Between the front and rear of a spraying drone, one beam on each side carries the tank's shoulders and the bending from the arms, up to 100 N m at mid-length; this is the right one, 400 a year, wetted by farm chemicals. Its centreline lies 142 mm from the craft's middle, between floor and deck plates 40 mm apart, with the tank's flank 22 mm inboard of it and two AWG8 cables and 35 mm wide nut plates inside. With y forward from the craft's centre and z from the beam's axis, it takes M4 bolts through floor and deck at y 164, 148 and −242, and M4 leg screws from below at y 110 and −204, all 13 mm either side; M4 for the battery cradle inboard at y −140 and −216, z ±8; M4 outboard for a power socket at y −196 and −148, z ±8, and a cover at y 156, z −4; and M4 below for a tank catch at y −13.

A closed section suits bending and gives the cables a duct. Box tube of 40 × 40 × 2 mm fills the height between the plates, clears the tank by 2 mm and leaves 36 mm inside for the nut plates. At the catch's hole 100 N m gives about 30 MPa, which 6063-T6 carries easily. The tube is sawn to 422 mm, drilled in a jig and anodised against the chemicals.

Tightening a bolt across a hollow box would pull its walls together. Each through bolt therefore gets an 8 mm spacer tube: the bottom wall has a 4.5 mm hole for the bolt, and the top wall an 8.1 mm hole through which the spacer drops in. The leg screws at y 110 and −204 pass the bottom wall only, into the nut plates.

A 2 mm wall is too thin for a good M4 thread, so the cradle, socket, cover and catch get 6 mm holes for blind rivet nuts. The end bolts sit 8 mm from the cut ends.

The model, in OpenSCAD:

```openscad
// Right beam.

$fn = 96;

CLEAR_M4 = 4.5;
RIVNUT_HOLE = 6;
AXIS_Z = 470;
BOX = 40;
BOX_WALL = 2;
BEND_R = 2;
BEAM_REAR = -250;
BEAM_FRONT = 172;
BOLT_OFFSET = 13;
BEAM_BOLT_Y = 164;
SPACER_HOLE = 8.1;
SIDE_SCREW_Y = 156;
SIDE_SCREW_Z = 466;
SKID_Y = -47;
LEG_SPAN = 176;
SPIGOT_PITCH = 38;
BATTERY_Y = -178;
CRADLE_GAP = 52;
CRADLE_SCREW = 12;
CRADLE_SCREW_Z = [462, 478];
SOCKET_Y = -172;
SOCKET_SCREWS = [48, 16];
TANK_LATCH_Y = -13;
SIDES = [1, -1];
FRONT = 1;
REAR = -1;
eps = 0.1;

length = BEAM_FRONT - BEAM_REAR;

// The screws in each leg spigot toward the frame's end (outer = 1) or its middle.
function leg_screw_y(ahead, outer) =
    SKID_Y + ahead * LEG_SPAN + outer * ahead * SPIGOT_PITCH / 2;

// A bore through one wall, centred on the wall's mid-plane.
module bore(d) {
    cylinder(d = d, h = BOX_WALL + 2 * eps, center = true);
}

// side = 1 for the top wall, -1 for the bottom wall.
module level_hole(side, x, y, d) {
    translate([x, y, side * (BOX - BOX_WALL) / 2]) bore(d);
}

module flank_hole(side, y, z, d) {
    translate([side * (BOX - BOX_WALL) / 2, y, z - AXIS_Z])
        rotate([0, 90, 0]) bore(d);
}

// The bolt passes the bottom wall, and its spacer the top wall.
module spacer_hole(x, y) {
    level_hole(-1, x, y, CLEAR_M4);
    level_hole(1, x, y, SPACER_HOLE);
}

module beam_holes() {
    for (y = [BEAM_BOLT_Y, leg_screw_y(FRONT, 1), leg_screw_y(REAR, 1)], s = SIDES)
        spacer_hole(s * BOLT_OFFSET, y);

    level_hole(-1, 0, TANK_LATCH_Y, RIVNUT_HOLE);

    for (ahead = [FRONT, REAR], s = SIDES)
        level_hole(-1, s * BOLT_OFFSET, leg_screw_y(ahead, -1), CLEAR_M4);

    // Battery cradle
    for (s = SIDES, z = CRADLE_SCREW_Z)
        flank_hole(-1, BATTERY_Y + s * (CRADLE_GAP - BEND_R - CRADLE_SCREW), z, RIVNUT_HOLE);

    flank_hole(1, SIDE_SCREW_Y, SIDE_SCREW_Z, RIVNUT_HOLE);

    // Socket
    for (sy = SIDES, sz = SIDES)
        flank_hole(1, SOCKET_Y + sy * SOCKET_SCREWS[0] / 2,
                   AXIS_Z + sz * SOCKET_SCREWS[1] / 2, RIVNUT_HOLE);
}

difference() {
    translate([0, BEAM_FRONT, 0])
        rotate([90, 0, 0])
            linear_extrude(height = length)
                difference() {
                    square(BOX, center = true);
                    square(BOX - 2 * BOX_WALL, center = true);
                }
    beam_holes();
}
```
